Our air catapult's moving barrel needs its front end closed. The same part carries the tow head that pulls the aircraft.

Datum: the tow head's rear face, z aft, on the barrel's axis.
- The tow head is a ring 84 mm across and 20 mm thick, with a 40.3 mm bore.
- Ahead of it, from z = −20, an 80 mm nose cap with an M16 thread 28 mm deep holds it on.
- Behind, from z = 5, a sleeve 84 mm across has a 63.6 mm bore, 86 mm long; the barrel's bore follows, free to z = 200.

The air pushes with up to 28 bar. The aircraft pulls the tow head aft with 6.9 kN, 92 mm above the axis.

This part is accelerated with the barrel at each shot, at its far end, so its mass counts. Thirty a year.

The offset pull is the hard case. It tips the tow head about the axis with 6.9 × 92 = 635 N m. Pressed on a 42 mm radius, the ring needs 15.1 kN there, of which the nose cap's thread supplies 8.2 kN. In the 13 mm relief behind the M16 thread that is 62 MPa. I choose 7075 so that the cap can be tightened well beyond it.

A 40 mm spigot centres the tow head. It is 19.5 mm long, shorter than the ring, so the cap clamps the ring and not the spigot. The 5 mm flange lies between ring and sleeve and is only squeezed.

The 63.5 mm shank is bonded in the sleeve over 85 mm. Full pressure, 8.9 kN, loads that bond with 0.5 MPa.

The shank is hollowed from behind to 54 mm, 78 mm deep, which leaves a 4.75 mm wall and saves nearly 0.5 kg. It is turned in two chuckings.

The model, in CadQuery:

```python
"""End plug."""

import cadquery as cq

barrel_front = 600
plug_flange = 5
tow_head_y = 489
collar_t = 20
pipe_d = 63.5
plug_hollow = (54, 78)
plug_drill = 24

plug_y = tow_head_y + collar_t

front_r = 42
plug_length = barrel_front - plug_y - 1

r, hollow, floor = pipe_d / 2, plug_hollow[0] / 2, plug_length - plug_hollow[1]
profile = [
    (0, -45), (7, -45), (8, -44), (8, -24), (6.5, -24), (6.5, 0.5 - collar_t),
    (19.5, 0.5 - collar_t), (20, 1 - collar_t), (20, 0), (front_r, 0), (front_r, plug_flange),
    (r, plug_flange), (r, plug_length - 1), (r - 1, plug_length), (hollow, plug_length),
    (hollow, floor + 5), (plug_drill / 2, floor), (0, floor - 0.3 * plug_drill),
]

result = cq.Workplane("XZ").polyline(profile).close().revolve(360, (0, 0, 0), (0, 1, 0))
```
